An oscillator working from 1 to 60 MHz shares a case with a digital counter and a mains transformer. Its sensitive parts need a screening cover on the circuit board. Coordinates are from the board's middle, seen from the side with the parts.

- Cover at least x = -20 to 40 and y = -22 to 25, over parts up to 11 mm tall.
- Stay within x = -26 to 46 and y = -25 to 32, except at the fixings; switch pins and plugs lie outside.
- Two M3 standoffs behind the board, at (-28, -10) and (48, -10), hold it and connect it to ground.
- Tracks run out under its edge on the board's surface and must not be touched.
- It comes off for repair with a screwdriver.
- No load but its own weight. Dry air up to 50 °C.
- 500 a year.

The transformer's field is magnetic at 50 Hz, so I choose steel over aluminium, 0.5 mm thick, and tin it for good contact at the screws.

It is a box of 66 x 52 mm with four walls, laser cut and folded from one sheet. The corners stay open, with about 1.4 mm between one wall's edge and the next wall. At 60 MHz the wavelength is 5 m, so these slits leak little, and soldering them would only add labour.

The walls are 12 mm high outside. Two ears, 10 mm wide, reach 1 mm further down and turn outward onto the board. They lift the walls 1 mm off the tracks and leave 12.5 mm inside for the 11 mm parts. Their 3.4 mm holes are 76 mm apart, over the two standoffs, so the same screws hold the shield and ground it.

The part in CadQuery (millimetres):

```python
"""Shield, drawn lid down. The origin is the middle of the lid's outside, over (10, 2) on the board; z runs toward the board, y as on the board and x against the board's."""

import math

import cadquery as cq

M3_CLEAR = 3.4
SHIELD_SIZE = (66, 52)
SHIELD_H = 12
SHIELD_T = 0.5
SHIELD_LIFT = 1
EAR = 10
EAR_Y = -12


def flange(heading, reach, width, height, t):
    """A square bend and its leg on a sheet that lies on z = 0; reach and height are outside sizes."""
    inner = t
    outer = inner + t
    x, z = reach - outer, outer  # centre of the bend
    s = math.sqrt(0.5)
    return (
        cq.Workplane("XZ")
        .moveTo(x, 0)
        .threePointArc((x + outer * s, z - outer * s), (reach, z))
        .lineTo(reach, height)
        .lineTo(reach - t, height)
        .lineTo(reach - t, z)
        .threePointArc((x + inner * s, z - inner * s), (x, t))
        .close()
        .extrude(width / 2, both=True)
        .rotate((0, 0, 0), (0, 0, 1), heading)
    )


t, (length, width) = SHIELD_T, SHIELD_SIZE

# corner reliefs
reliefs = cq.Workplane("XY").rarray(length - 4 * t, width - 4 * t, 2, 2).circle(t).extrude(t)
shield = cq.Workplane("XY").rect(length - 4 * t, width - 4 * t).extrude(t).cut(reliefs)

for heading in (0, 180):
    shield = shield.union(flange(heading, length / 2, width - 6 * t, SHIELD_H, t))
for heading in (90, 270):
    shield = shield.union(flange(heading, width / 2, length - 6 * t, SHIELD_H, t))

# screwed ears keep the walls off the tracks
ear = (
    flange(0, SHIELD_LIFT, EAR, EAR + t, t)
    .rotate((0, 0, 0), (1, 0, 1), 180)
    .translate((length / 2 - t, EAR_Y, SHIELD_H))
)
shield = shield.union(ear).union(ear.mirror("YZ"))

holes = (
    cq.Workplane("XY")
    .pushPoints([(-(length + EAR) / 2, EAR_Y), ((length + EAR) / 2, EAR_Y)])
    .circle(M3_CLEAR / 2)
    .extrude(SHIELD_H + 2 * SHIELD_LIFT)
)
result = shield.cut(holes)
```
